Design the shaft of a drone motor whose propeller pulls upward with 120 N at up to 6,465 rpm. The torque goes from the bell straight to the propeller's hub, past this part.

Stack along the axis, from the lower bearing's underside (z = 0):

- 0 to 5: bearing, bore 10 mm, which the shaft must slide into at assembly.
- 5 to 19.5: spacer, bore 10.05 mm.
- 19.5 to 24.5: bearing, bore 10 mm, pressed on.
- 24.5 to 32.9: the bell's cap, bore 9.98 mm, pressed on.
- 32.9 to 34.5: recess in the cap, 13.2 mm across. Here the shaft must hold the cap down.
- From 34.5: the hub, with a 6 mm centring hole.

Below z = 0 a washer, 1.5 mm thick, and an M4 × 10 screw clamp the inner rings. Wet, dusty air. 6,000 a year.

Thrust tries to lift the cap off, and friction of a press fit alone shouldn't carry it. So the shaft has a collar, 13 mm across and 1.5 mm high, that lies in the cap's recess. The pull then goes through collar, shaft, screw and washer into the lower bearing.

It is turned from 420 stainless, which resists the wet and can be hardened along the journals, then ground.

There are two diameters. The upper journal is 10.005 mm, for the pressed bearing and cap. The lower is 9.992 mm, so it slides through its bearing. A 1 mm cone joins them and ends 0.5 mm below the upper bearing. A relief of 9.4 mm under the collar gives the grinding wheel its run-out.

The lower end stops 0.4 mm inside the bearing, so that the washer presses on the ring and not on the shaft. On top, a 5.96 mm pilot centres the hub.

The model, in CadQuery:

```python
"""Shaft. z = 0 is its lower end, 0.4 mm above the brief's z = 0; the collar holds the cap down against the thrust.

Constants named _Z or _ZS are heights in the whole drone arm, counted from 14.5 mm below the brief's z = 0.
"""

import cadquery as cq

LEAD_IN = 0.3
DECK_Z = 9.5
RING_Z = 21.5
RING_H = 18
SHAFT_D = 10
BEARING_W = 5
BASE_H = 29.5
LOWER_SEAT = 10
CAP_Z = RING_Z + RING_H
CAP_H = 9.5
SLIP = 0.04
JOURNAL_D, LOWER_JOURNAL_D = SHAFT_D + 0.005, SHAFT_D - 0.008  # k5 for cap and upper bearing; g5 for the lower bearing, which is clamped
COLLAR_D, COLLAR_H, PILOT_D, PILOT_H, RELIEF_D, RELIEF_W = 13, 1.5, 6, 3, 9.4, 1.5
SHAFT_SHORT = 0.4
SHAFT_THREAD = 10
BEARING_ZS = (DECK_Z + LOWER_SEAT - BEARING_W, DECK_Z + BASE_H - BEARING_W)
SHAFT_Z = BEARING_ZS[0] + SHAFT_SHORT
JOURNAL_STEP = BEARING_ZS[1] - SHAFT_Z - 0.5
SHAFT_L = CAP_Z + CAP_H - COLLAR_H - 0.1 - SHAFT_Z


def turned(profile):
    """A body of revolution about Z from its corners (radius, z)."""
    return cq.Workplane("XZ").polyline(profile).close().revolve(360, (0, 0, 0), (0, 1, 0))


low, r, relief, pilot, top, c = LOWER_JOURNAL_D / 2, JOURNAL_D / 2, RELIEF_D / 2, (PILOT_D - SLIP) / 2, SHAFT_L + COLLAR_H, LEAD_IN
shaft = turned([(0, 0), (low - c, 0), (low, c), (low, JOURNAL_STEP - 1), (r, JOURNAL_STEP),
                (r, SHAFT_L - RELIEF_W), (relief, SHAFT_L - RELIEF_W), (relief, SHAFT_L), (COLLAR_D / 2, SHAFT_L), (COLLAR_D / 2, top), (pilot, top),
                (pilot, top + PILOT_H - c), (pilot - c, top + PILOT_H), (0, top + PILOT_H)])
shaft = shaft.cut(turned([(0, 0), (2, 0), (2, SHAFT_THREAD), (1.65, SHAFT_THREAD), (1.65, SHAFT_THREAD + 2), (0, SHAFT_THREAD + 2.6)]))

result = shaft
```
